This piece keeps 81 vials upright in a freezer box's tray and guides the lid. Heights are from the standing plane, distances from the box's middle.

Vials: 12.4 mm tubes, 9 x 9 at 14.2 mm, feet at 1.5 mm, caps from 35.5 mm up. A foot being lowered must stay within 2.5 mm of centre.

Tray: inner walls 64.9 mm out, rim at 29.5 mm, round front corners, 5 mm cut rear corners. Eight ribs offer support at 14.5 mm, 62.6 to 64.9 mm out. Windows at mid-front and mid-rear are 24 mm wide, from 14.2 to 17.2 mm up.

Lid: inner face 65.0 mm out, same corners. Its ridges, with crests 64.0 mm out, need 0.5 mm of squeeze just above the rim. A lid turned wrongly must not seat.

An iced vial may pull up with 25 N at any place. Range: -196 to 121 °C. It must come out for cleaning. 200,000 a year.

A thin plate would let the tubes swing, so each 12.9 mm hole runs down a 9 mm sleeve. The foot then strays about 1.9 mm, plus 0.24 mm of play in the tray. Neighbouring holes share a 1.3 mm web, and pockets from below core out the thick spots between four holes.

The top is at 33 mm, under the caps. That leaves a 3.5 mm band above the rim, 64.5 mm out, for the lid's ridges. Its corners follow the tray's, so a wrongly turned lid lands on a round corner.

A skirt, up to 1.5 mm thick and about 1.2 mm beside the outer holes, reaches down to the ribs. Two 21 mm lugs snap 0.76 mm into the windows: ramp below, flat top at 16.9 mm. A pull at one side tips the deck and loads the lugs with 25 x (57 + 64) / 64 = 47 N, or 4.3 MPa if one takes it all with the deck slid 0.24 mm away from it.

It is injection moulded in PC, which bears both the cold and the autoclave. The mould parts at the lugs' tops, so it needs no slide. Four pin gates in dimples shorten the flow round 81 cores.

The part in build123d (millimetres):

```python
"""Deck."""

from math import copysign, radians, sqrt, tan
from build123d import *

SIDE = 133
CORNER_R, LEAST_R = 3, 1  # front corners
CUT, CUT_R = 5, 1.5  # rear corners, which key the deck and the lid
DECK_TOP = 33
WALL = 1.5
DRAFT = 0.5
EDGE_R = 0.3
COUNT = 9
PITCH = 14.2
HOLE = 12.9
LEAD_IN, LEAD_IN_W = 0.6, 0.2
QUARTER = 2.5 * PITCH  # the base's ribs and the deck's gates lie between the places
WINDOW_TOP = 17.2
DECK_INSET = WALL + 0.35  # slides in the base and in the lid
SLEEVE_H = 9
POCKET, POCKET_R, POCKET_DRAFT = 4.8, 0.6, 1
SKIRT_END, SKIRT_LEAD = 14.5, 2  # lower edge, lead-in angle
LUG_W, LUG_OUT, LUG_NOSE = 21, 1, 0.5
LUG_PLAY = 0.3  # room past the catch
LUG_TOP = WINDOW_TOP - LUG_PLAY
DIMPLE_D, DIMPLE_DEPTH = 4, 0.4
PIP_D, PIP_H = 1.2, 0.2  # what a pin gate leaves
UP = (Align.CENTER, Align.CENTER, Align.MIN)
DOWN = (Align.CENTER, Align.CENTER, Align.MAX)


def lean(height, angle=DRAFT):
    """How far a drafted face moves over a height."""
    return height * tan(radians(angle))


def outline(inset=0):
    """The plan of the box: round front corners, cut rear corners."""
    with BuildSketch() as plan:
        Rectangle(SIDE - 2 * inset, SIDE - 2 * inset)
        chamfer(plan.vertices().group_by(Axis.Y)[-1], CUT - inset * (2 - sqrt(2)))
        fillet(plan.vertices().sort_by(Axis.Y)[2:], CUT_R)
        fillet(plan.vertices().group_by(Axis.Y)[0], max(CORNER_R - inset, LEAST_R))
    return plan.sketch


def drafted(inset, wide_z, narrow_z, angle=DRAFT):
    """The plan, extruded with draft from its wide end to its narrow end."""
    with BuildPart() as block:
        with BuildSketch(Plane.XY.offset(wide_z)):
            add(outline(inset))
        extrude(amount=narrow_z - wide_z)
        draft(block.faces().filter_by(Plane.XY, reverse=True), Plane.XY.offset(wide_z), copysign(angle, narrow_z - wide_z))
    return block.part


sleeve_end = DECK_TOP - SLEEVE_H
bore_h = DECK_TOP - LEAD_IN - SKIRT_END
inside = DECK_INSET + WALL
with BuildPart() as deck:
    add(drafted(DECK_INSET, LUG_TOP, DECK_TOP))
    add(drafted(DECK_INSET, LUG_TOP, SKIRT_END, SKIRT_LEAD))
    fillet(deck.edges().group_by(Axis.Z)[-1], EDGE_R)
    add(drafted(inside - lean(LUG_TOP - SKIRT_END), SKIRT_END, sleeve_end), mode=Mode.SUBTRACT)

    # Pockets from below leave a sleeve round each hole; the corners have no room for one
    with BuildSketch(Plane.XY.offset(sleeve_end)):
        with GridLocations(PITCH, PITCH, COUNT + 1, COUNT + 1):
            RectangleRounded(POCKET, POCKET, POCKET_R, rotation=45)
        add(outline(inside + lean(sleeve_end - LUG_TOP)), mode=Mode.INTERSECT)
        with GridLocations(COUNT * PITCH, COUNT * PITCH, 2, 2):
            Circle(POCKET, mode=Mode.SUBTRACT)
    extrude(amount=SLEEVE_H - WALL, taper=POCKET_DRAFT, mode=Mode.SUBTRACT)

    # Cryovial holes with their lead-ins; the outer ones run on down the skirt
    with Locations((0, 0, DECK_TOP - LEAD_IN)), GridLocations(PITCH, PITCH, COUNT, COUNT):
        Cone(HOLE / 2, HOLE / 2 + LEAD_IN_W, LEAD_IN, align=UP, mode=Mode.SUBTRACT)
        Cone(HOLE / 2 + lean(bore_h), HOLE / 2, bore_h, align=DOWN, mode=Mode.SUBTRACT)

    # Four pin gates, each sunk in a dimple
    with Locations((0, 0, DECK_TOP - DIMPLE_DEPTH)), GridLocations(2 * QUARTER, 2 * QUARTER, 2, 2):
        Cone(DIMPLE_D / 2 - DIMPLE_DEPTH, DIMPLE_D / 2, DIMPLE_DEPTH, align=UP, mode=Mode.SUBTRACT)
        Cylinder(PIP_D / 2, PIP_H, align=UP)

    # Snap lugs: a ramp below, a flat catch above
    face = SIDE / 2 - DECK_INSET
    root = face - lean(LUG_TOP - SKIRT_END, SKIRT_LEAD)
    with BuildSketch(Plane.YZ):
        Polygon((root, SKIRT_END), (face + LUG_OUT, LUG_TOP - LUG_NOSE), (face + LUG_OUT, LUG_TOP), (root, LUG_TOP), align=None)
        mirror(about=Plane.YZ)
    extrude(amount=LUG_W / 2, both=True)

result = deck.part
```
